A status light shows at the rim of a 75 mm robot flange, and this is the piece that people see. It should glow evenly, also when viewed from the side, and look dark when off.

All depths count inward from the rim. The hole for it is 7.25 mm across and 7.7 mm deep, with a 3.3 mm way going on from its floor. A clear rod, 3 mm across and 19 mm long, brings the light along that way and is glued to this part; its far end has to stop 24.2 mm deep, just short of the LED. An M2.5 set screw comes in square to the hole's axis, 3 mm deep, and is there to hold the part. A nylon patch keeps the screw from working loose, since threadlocker cracks polycarbonate. Nothing may stand out past the rim, where it would get knocked.

Indoors, up to 50 °C; 1,500 a year.

At 1,500 a year a lens this simple isn't worth a mould, so it is turned from smoked, diffusing polycarbonate rod. The diffusing grade spreads the rod's spot of light over the face.

It is 7 mm across and 7.4 mm long. Standing on the floor of the hole, it ends 0.3 mm behind the rim, and a 0.7 mm radius softens the visible edge.

The set screw stands in a ring groove, 2.7 mm wide and 5.4 mm at its root, centred 2.7 mm behind the face. A ring needs no lining up: the lens goes in at any angle, and the screw holds it by shape, without a hard clamp on the plastic. The groove leaves the screw 0.1 mm of play on each side, and the lens can slide that far off the floor. The face is flat and the rim curves away by 0.1 mm towards its sides, so the face stays 0.2 mm behind the rim at its middle and about 0.1 mm at its sides. With a 3 mm groove and a length of 7.5 mm the play would be 0.25 mm, and the lens could stand 0.05 mm past the rim at its middle and about 0.15 mm at its sides.

In the back is a 3.1 mm socket, 2.5 mm deep, for the light rod and its glue. That puts the rod's far end at 24.2 mm. The socket stops 0.85 mm short of the groove, so the two don't weaken one section.

The model, in CadQuery:

```python
"""Lens. The face is z = 0, 0.3 mm behind the rim, and the back lies toward -z."""

import cadquery as cq

BODY_D = 75
BODY_R = BODY_D / 2
LEAD_IN = 0.3
LENS_D = 7
LENS_EDGE = 0.7
LENS_SUNK = 0.3  # more than the screw's play and the rim's curve together
LOCK_R = 34.5
GROOVE_W = 2.7  # leaves the M2.5 screw 0.1 mm of play on each side
GROOVE_D = 5.4
LENS_L, LENS_SOCKET = 7.4, 2.5
GROOVE_START = BODY_R - LENS_SUNK - LOCK_R - GROOVE_W / 2
PIPE_D = 3
PIPE_PLAY = 0.1

r, root, groove_end = LENS_D / 2, GROOVE_D / 2, GROOVE_START + GROOVE_W
lens = (
    cq.Workplane("XZ")
    .polyline([
        (0, 0), (r, 0), (r, -GROOVE_START), (root, -GROOVE_START), (root, -groove_end), (r, -groove_end),
        (r, LEAD_IN - LENS_L), (r - LEAD_IN, -LENS_L), (0, -LENS_L)])
    .close()
    .revolve(360, (0, 0, 0), (0, 1, 0))
    .faces(">Z").edges().fillet(LENS_EDGE)
    .faces("<Z").workplane().hole(PIPE_D + PIPE_PLAY, LENS_SOCKET)
    .faces("<Z").edges(cq.selectors.RadiusNthSelector(0)).chamfer(LEAD_IN)
)

result = lens
```
